Body of a hand tensioner for steel strap; it rests on the load and carries everything else. Datum: x back from the nose tip, z up from the load, y across; strap enters from -y.

- Pivot shaft: 14 mm, at x 58, z 58. A spring of 28 mm bore surrounds it, y -18 to -3.
- Wheel shaft: 20 mm, at x 83.4, z 28.8; swings up 9.5° about the pivot.
- Carrier: bears the wheel shaft and is pinned to the pivot shaft, which turns in the frame. The spring presses it down until its M5 gap screw meets the frame at x 88.5, z 59.9, y 0, square to a 28° slope.
- Feedwheel: 35 mm, y -33 to -3; leaves sideways once its shaft is drawn.
- Wear plug: 18 mm shank, 27 mm head, shoulder at z 9.2, x 87, y -19.4; takes 9.9 kN down.
- Nose: butts at x 38.5, z 35 on a 10° lean; 3.8 kN rearward. Two M5 screws hold it, at y -6.5 and -23, 5 mm down the lean.
- Lever: 4.8 mm thick, 5 mm pin at x 124.5, z 51, y -5.7.
- Handle: lands at z 56.5; returning, pushes 3.8 kN at y 13 to 17, 12 to 18 mm from the pivot.
- Lower hand grip. Outdoors. 3,000 a year.

Anvil, pivot lug, nose seat and loop grip have to hold their places under load, so they are one piece. At 3,000 a year I investment cast it in 42CrMo4, toughen it to 33 HRC and grind the pivot and lever pin bores.

The plug's load hangs out from the middle of the wall behind the anvil: 9.9 kN x 24.2 mm = 240 N m. The wall is 10 mm thick, grows to 15.6 mm behind the anvil, and blends into it with an 18 mm gusset.

The wheel shaft swings in a slot of 11 mm radius, 1 mm clear at the ends and 0.9 mm at mid-swing. A hollow in the anvil's tail lets the feedwheel roll back, drop 3 mm and come out sideways.

The boss inside the spring is 26.5 mm across and lengthens the pivot bearing to 25.7 mm. On the other side a horn, filleted at its root, stops the returning handle. The lever's slot is 5.3 mm wide, and a foot 61 mm wide steadies the rear.

The part in FreeCAD (millimetres):

```python
"""Frame."""

import math
import FreeCAD as App
import Part
from FreeCAD import Vector

MODULE = 1.75
SHIFT = 0.3
PINION_TEETH = 16
GEAR_TEETH, HUB_D = 27, 26
CENTRES, MESH_ANGLE = MODULE * ((PINION_TEETH + GEAR_TEETH) / 2 + 2 * SHIFT), -49
PIVOT_D = 14
LOBE_R = 16
END_PLAY = 0.4
WHEEL_TEETH = 74
WHEEL_MODULE = 0.4
WHEEL_HELIX = 30
WHEEL_ROWS = 21
WHEEL_D = WHEEL_MODULE * (WHEEL_TEETH / math.cos(math.radians(WHEEL_HELIX)) + 2)
WHEEL_W = WHEEL_ROWS * math.pi * WHEEL_MODULE / 2 / math.sin(math.radians(WHEEL_HELIX))
SLEEVE_L = 14.5
SPRING_BOSS_D = 26.5
BUSH_L = 15
LEVER_PIN_D = 5
SLIP, PRESS = 0.03, 0.005  # ground holes, over and under nominal: a dowel slips through the near cheek and is pressed into the far one
NEAR_PLATE = (-43, -34)
WALL = (-3, 7)
LOOP = (-12, 7)
MID_WALL = (7.4, 12.6)
NEAR_BOSS = -48
WHEEL_FACES = (NEAR_BOSS + BUSH_L + END_PLAY, WALL[0] - END_PLAY)
WHEEL_Y = WHEEL_FACES[0] + WHEEL_W / 2
LOOP_Y = sum(LOOP) / 2
SPRING_BOSS_END = NEAR_PLATE[1] + SLEEVE_L + 2 * END_PLAY
EDGE_R, CORNER_R = 1.2, 0.6
ANVIL_X, ANVIL_FRONT, ANVIL_TOP, JAW_Y, BAR_UNDER, GRIP_TOP, LOOP_X = 66.5, 9, 10.7, -45, 5, 56.5, 114
ROOT_R, GUSSET_R, OPENING_R = 3, 18, 11
PASSAGE_X, PASSAGE_DROP = (105, 116.5), 3  # the feedwheel's way out dips under the floor of the lever slot
LOOP_CENTRE, LOOP_R, LOOP_T, FOOT_HALF = (213, -20.5), 80.5, 5.5, 30.5
SEAT_X, SEAT_Z, SEAT_LEAN, TONGUE_TOP = 38.5, 35, 10, 17.5
NOSE_NEAR = -38
NOSE_SCREWS = (-6.5, -23)
SCREW_DOWN = 5
SCREW_D = 5
PLUG_X = 87
PLUG_D = 18
PLUG_HEAD_D = 27
PLUG_SEAT = 9.2
WHEEL_GAP = 0.1
PLUG_SCREW_D = 6
PLUG_SCREW_Z = 5
PLUG_SCREW_Y = -42
PLUG_SCREW_SINK = 10
LEVER_SLOT = (-8.3, -3)
SLOT_END = 163
LEVER_Y = sum(LEVER_SLOT) / 2
BRIDGE_SLOPE = 28
HANDLE_POSE = 20
SWING = 142.5
LIFT = 9.5
HORN_ARMS, HORN_RADII, HORN_HEEL, HORN_END = (12, 18), (5, 1.2), (-16.7, -22.5, 2.5), 17.3  # the handle's front stop, on the frame
HORN_ROOT_R = 2.5
HORN_SWEEP = 5.5
HORN_SWEEP_R = 8
WIRE_D = 3
COIL_R = 15.5
COIL_START = -12
PEG_D, PEG_L, PEG_ARM, PEG_GAP = 4, 3.5, 7.5, 0.3  # the wound spring rests on this peg until the carrier is on

X, Y, Z = Vector(1, 0, 0), Vector(0, 1, 0), Vector(0, 0, 1)


def turned(x, y, angle):
    """The vector (x, y), turned anticlockwise."""
    c, s = math.cos(math.radians(angle)), math.sin(math.radians(angle))
    return Vector(x * c - y * s, x * s + y * c, 0)


def polar(r, angle, about=Vector()):
    return about + turned(r, 0, angle)


def half_space(at, normal):
    """All of the tool on one side of a plane."""
    return Part.makeCylinder(200, 100, at, normal)


PIVOT, LEVER_PIN = Vector(58, 58, 0), Vector(124.5, 51, 0)
AXLE = polar(CENTRES, MESH_ANGLE)
PLUG_TOP = PIVOT.y + AXLE.y - WHEEL_D / 2 - WHEEL_GAP
GUSSET = (ANVIL_X - GUSSET_R, WALL[0] + 0.5 - GUSSET_R)
SEAT = Vector(SEAT_X, 0, SEAT_Z)
SEAT_INWARD = Vector(math.cos(math.radians(SEAT_LEAN)), 0, math.sin(math.radians(SEAT_LEAN)))
SEAT_DOWN = Vector(math.sin(math.radians(SEAT_LEAN)), 0, -math.cos(math.radians(SEAT_LEAN)))
FLANK = half_space(Vector(0, NOSE_NEAR, TONGUE_TOP), Vector(0, 3, -1))
ANVIL_BEVEL = half_space(Vector(ANVIL_X, JAW_Y, ANVIL_FRONT), Vector(1, 4, -30))


def seat_x(z):
    return SEAT_X + (SEAT_Z - z) * math.tan(math.radians(SEAT_LEAN))


def outline(circles, u, v, origin=Vector()):
    """The face in a belt, run anticlockwise round circles (x, y, radius): a negative radius is hollow, none a corner."""
    def place(p):
        return origin + u * p.x + v * p.y

    circles = [(Vector(c[0], c[1], 0), c[2] if len(c) > 2 else 0) for c in circles]
    following = circles[1:] + circles[:1]
    spans = []
    for (a, ra), (b, rb) in zip(circles, following):
        along = (b - a).normalize()
        along = turned(along.x, along.y, math.degrees(math.asin((ra - rb) / (b - a).Length)))
        out = turned(along.x, along.y, -90)
        spans.append((a + out * ra, b + out * rb, along))
    edges = []
    for (begin, end, along), (start, _, onward), (centre, r) in zip(spans, spans[1:] + spans[:1], following):
        edges.append(Part.LineSegment(place(begin), place(end)).toShape())
        if (start - end).Length > 1e-6:
            middle = centre + (along - onward).normalize() * abs(r)
            edges.append(Part.Arc(place(end), place(middle), place(start)).toShape())
    return Part.Face(Part.Wire(edges))


def rounded(piece, edge):
    """The piece with a fillet round its two faces across the tool."""
    return piece.makeFillet(edge, [e for e in piece.Edges if e.BoundBox.YLength < 1e-3])


def slab(profile, near, far, edge=0, window=None):
    """A side profile between two faces across the tool, with rounded edges."""
    piece = outline(profile, X, Z, Vector(0, far, 0)).extrude(Vector(0, near - far, 0))
    if window:
        piece = piece.cut(slab(window, near, far))
    return rounded(piece, edge) if edge else piece


def disc(at, d, near, far, edge=0):
    piece = Part.makeCylinder(d / 2, far - near, Vector(at.x, near, at.y), Y)
    return rounded(piece, edge) if edge else piece


def rim(shape):
    """The edges round the faces that look up."""
    edges = []
    for face in shape.Faces:
        u0, u1, v0, v1 = face.ParameterRange
        if face.normalAt((u0 + u1) / 2, (v0 + v1) / 2).z > 0.35:
            edges.extend(face.Edges)
    return [e for e in edges if sum(e.isSame(other) for other in edges) == 1]


def midpoint(edge):
    return edge.valueAt((edge.FirstParameter + edge.LastParameter) / 2)


def horn():
    """Its round corners, from the pivot: the handle's near cheek comes down on its top at the end of the return stroke."""
    top = [turned(arm, LOBE_R + r, HANDLE_POSE + SWING) for arm, r in zip(HORN_ARMS, HORN_RADII)]
    return [HORN_HEEL, *[(at.x, at.y, r) for at, r in zip(top, HORN_RADII)]]


def rooted(profile, near, far, r):
    """A slab on a thin foot, with a fillet round its root at the near face."""
    foot = [(x, z, corner + r + 0.1) for x, z, corner in profile]
    post = slab(foot, near - 2, near).fuse(slab(profile, near - 1, far))
    shoulder = next(f for f in post.Faces if f.BoundBox.YMin > near - 0.01 and f.BoundBox.YMax < near + 0.01)
    root = min(shoulder.Wires, key=lambda wire: wire.Length)
    return post.makeFillet(r, root.Edges)


def frame_casting():
    px, pz = PIVOT.x, PIVOT.y
    axle, lifted = PIVOT + AXLE, polar(CENTRES, MESH_ANGLE + LIFT, PIVOT)
    hollow = polar(41, -BRIDGE_SLOPE, polar(LOBE_R + 5, 90 - BRIDGE_SLOPE, PIVOT))
    heel = [(106, 0), (144, BAR_UNDER - 20, -20)]

    # Wall and loop grip; the slope behind the lug bears the gap screw
    side = [(seat_x(0), 0), *heel, (285.3, BAR_UNDER + 3, 3), (*LOOP_CENTRE, LOOP_R), (165, GRIP_TOP + 150, -150), (LOOP_X + 3, GRIP_TOP - 2, 2),
            (LOOP_X - 2, 54.5, -2), (hollow.x, hollow.y, -5), (px, pz, LOBE_R), (SEAT_X, 45), (SEAT_X, SEAT_Z)]
    window = [(116, ANVIL_TOP + 6, 6), (271.2, ANVIL_TOP + 6, 6), (*LOOP_CENTRE, LOOP_R - LOOP_T), (120, 27.5, 10)]
    frame = slab(side, *LOOP, EDGE_R, window)
    frame = frame.cut(slab([(30, -1), (120, -1), (120, 30), (LOOP_X, 30), (LOOP_X, 80), (30, 80)], LOOP[0], WALL[0]))
    frame = frame.fuse(slab([(70, 3, 3), (105, 4, 4), (105, 46, 4), (83, 45, 5), (77, 26, 10)], WALL[1] - 4, MID_WALL[1], EDGE_R))  # the wall is thicker behind the anvil
    frame = frame.fuse(disc(PIVOT, SPRING_BOSS_D, SPRING_BOSS_END, 0))  # boss inside the main spring
    boss_root = min(frame.Edges, key=lambda e: (e.CenterOfMass - Vector(px, WALL[0], pz)).Length)
    frame = frame.makeFillet(EDGE_R, [boss_root])
    peg = PIVOT + turned(COIL_R + (WIRE_D + PEG_D) / 2 + PEG_GAP, PEG_ARM, COIL_START)
    frame = frame.fuse(disc(peg, PEG_D, WALL[0] - PEG_L, 0, CORNER_R))

    # The horn's root is flush with the front of the wall; past its fillet it sweeps forward to a longer arm
    stop = [(px + x, pz + z, r) for x, z, r in horn()]
    frame = frame.fuse(rooted(stop, WALL[1], HORN_END, HORN_ROOT_R).common(slab(side, 0, HORN_END)))
    plan = [(px, 0), (px, HORN_END), (SEAT_X - HORN_SWEEP, HORN_END), (SEAT_X + 1 - HORN_SWEEP_R, WALL[1], -HORN_SWEEP_R), (SEAT_X + 1, 0)]
    frame = frame.fuse(slab(stop, 0, HORN_END).common(outline(plan, X, Y).extrude(Z * pz)))

    # Nose seat, with a leaning end
    seat = slab([(SEAT_X, SEAT_Z), (seat_x(21), 21), (44.5, TONGUE_TOP + 2.9, 2.5), (55.5, TONGUE_TOP + 1.4, 1), (SEAT_X + 1.5, 41.5, 1.5)], NOSE_NEAR, 0)
    seat = seat.common(FLANK)
    near_face = min(seat.Faces, key=lambda f: f.CenterOfMass.y)
    frame = frame.fuse(seat.makeFillet(CORNER_R, near_face.Edges))

    # Anvil: it blends into the wall, and rises from the front and from the open side to just under the plug's face
    anvil = slab([(GUSSET[0], 0), *heel, (146, BAR_UNDER), (146, ANVIL_TOP), (112, ANVIL_TOP), (112, 16), (GUSSET[0], 16)], JAW_Y, 0)
    room = [(30, 6), (ANVIL_X - 1, ANVIL_FRONT + 8, 8), (ANVIL_X + 7.5, ANVIL_TOP - 8, -8), (150, ANVIL_TOP), (150, 30), (30, 30)]
    anvil = anvil.cut(slab(room, JAW_Y - 2 * ROOT_R, WALL[0], ROOT_R))
    anvil = anvil.cut(slab(window, JAW_Y, 0))
    plan = [(ANVIL_X, JAW_Y), (102, -32, 6), (144, -32.5, -20), (146, LOOP[0]), (146, 0), (GUSSET[0], 0), (GUSSET[0] - 1, GUSSET[1] + GUSSET_R), (*GUSSET, -GUSSET_R)]
    anvil = anvil.common(outline(plan, X, Y).extrude(Z * 20)).removeSplitter()
    edges = [e for e in rim(anvil) if midpoint(e).x > ANVIL_X + 1 and midpoint(e).y < LOOP[0] - 0.1]
    anvil = anvil.makeFillet(EDGE_R, edges)
    frame = frame.fuse(anvil.common(ANVIL_BEVEL))

    # Arched rear foot
    arch = [(0, BAR_UNDER), (8, BAR_UNDER - 30, -30), (FOOT_HALF - 5, 0), (FOOT_HALF + 1, 0), (FOOT_HALF + 1, 4.5), (7, ANVIL_TOP - 40, 40), (0, ANVIL_TOP)]
    plan = [(240, 0), (286, 0), (281, FOOT_HALF - 5, 5), (273, FOOT_HALF - 5, 5), (247, 28, -19), (240, 9)]
    foot = outline(arch, Y, Z, Vector(230, 0, 0)).extrude(X * 70)
    foot = foot.common(outline(plan, X, Y).extrude(Z * ANVIL_TOP))
    foot = foot.fuse(foot.mirror(Vector(), Y)).removeSplitter()
    foot = foot.makeFillet(2.5, [e for e in rim(foot) if midpoint(e).x > 241])
    frame = frame.fuse(foot.translated(Vector(0, LOOP_Y, 0)))

    frame = frame.cut(lever_slot())
    frame = frame.cut(slab([(axle.x, axle.y, OPENING_R), (lifted.x, lifted.y, OPENING_R)], WALL[0], MID_WALL[1]))  # the wheel shaft swings in it
    # With its shaft drawn, the feedwheel rolls back into a hollow in the anvil's tail, under the lever, and comes out sideways
    for d, far in (WHEEL_D, WHEEL_Y + WHEEL_W / 2 + 2 * END_PLAY), (HUB_D + EDGE_R, WALL[0]):
        passage = [(PASSAGE_X[0], axle.y, d / 2 + 0.4), (PASSAGE_X[1], axle.y - PASSAGE_DROP, d / 2 + 0.4)]
        frame = frame.cut(slab(passage, JAW_Y, far, EDGE_R))
    return frame


def lever_slot(top=60):
    """The floor rises at the front, and stops the lever from tipping back."""
    return slab([(LOOP_X - 2, 47.3), (122, 45), (128, 45), (SLOT_END, 49.5), (SLOT_END, top), (LOOP_X - 2, top)], *LEVER_SLOT, CORNER_R)


frame = frame_casting()
frame = frame.cut(disc(PIVOT, PIVOT_D, JAW_Y, -JAW_Y))
frame = frame.cut(disc(LEVER_PIN, LEVER_PIN_D - PRESS, JAW_Y, -JAW_Y))
frame = frame.cut(disc(LEVER_PIN, LEVER_PIN_D + SLIP, LOOP[0], LEVER_Y))

# seat of the wear plug
frame = frame.cut(Part.makeCylinder(PLUG_D / 2, PLUG_TOP, Vector(PLUG_X, WHEEL_Y, 0)))
frame = frame.cut(Part.makeCylinder(PLUG_HEAD_D / 2 + 0.25, PLUG_TOP, Vector(PLUG_X, WHEEL_Y, PLUG_SEAT)))

# countersunk hole of the plug's screw
screw_axis = Vector(PLUG_X, PLUG_SCREW_Z, 0)
sink_end = PLUG_SCREW_Y + (PLUG_SCREW_SINK - PLUG_SCREW_D) / 2
plug_screw = disc(screw_axis, PLUG_SCREW_SINK, JAW_Y, PLUG_SCREW_Y)
plug_screw = plug_screw.fuse(
    Part.makeCone(PLUG_SCREW_SINK / 2, PLUG_SCREW_D / 2, sink_end - PLUG_SCREW_Y, Vector(PLUG_X, PLUG_SCREW_Y, PLUG_SCREW_Z), Y)
)
plug_screw = plug_screw.fuse(disc(screw_axis, PLUG_SCREW_D, sink_end, WHEEL_Y))
frame = frame.cut(plug_screw)

for y in NOSE_SCREWS:
    frame = frame.cut(Part.makeCylinder(SCREW_D / 2, 15, SEAT + Y * y + SEAT_DOWN * SCREW_DOWN, SEAT_INWARD))

result = frame.removeSplitter()
Part.show(result)
```
